Six lid screws on a plating head sit in round pockets, one beside each working position. A coloured cap closes each pocket and tells the technician which position is which; this is the green one.

- Pocket: 8 mm across and 6 mm deep, in a polypropylene lid.
- The screw's head fills the lowest 2.4 mm and must not be touched.
- The top lies flush with the lid, so that bath residue wipes off.
- It must stay in when the head is rinsed or turned over, with nothing but the pocket to hold it.
- Warm gold bath, rinse water and cleaning agents.
- 150 a year in green, and as many in each of five other colours.

The cap holds by its own fit, so it should swell and shrink with the lid. I make it of polypropylene too, which resists bath and cleaner and can be bought coloured through, so that the mark cannot rub off.

It is a disc 8.08 mm across, pressed into the 8 mm pocket with 0.08 mm of interference. At 3 mm thick it lies flush and stays 0.6 mm above the screw's head, so it seats by the lid's surface and not on the screw. The 3 mm of height also keeps it from tilting as it goes in.

A 0.5 mm chamfer on the lower edge starts it in the pocket. The upper edge stays sharp, to leave no groove for residue. Turning from coloured rod suits 150 of each colour; a mould would not pay for so simple a disc.

The part in CadQuery (millimetres):

```python
"""Green cap. Covers a lid screw, and names a position by its colour."""

import cadquery as cq

EDGE = 0.5  # broken edges and lead-ins
CAP_D = 8
CAP_H = 3

cap = (
    cq.Workplane("XY")
    .circle(CAP_D / 2 + 0.04)
    .extrude(CAP_H)
    .faces("<Z")
    .edges()
    .chamfer(EDGE)
)

result = cap
```
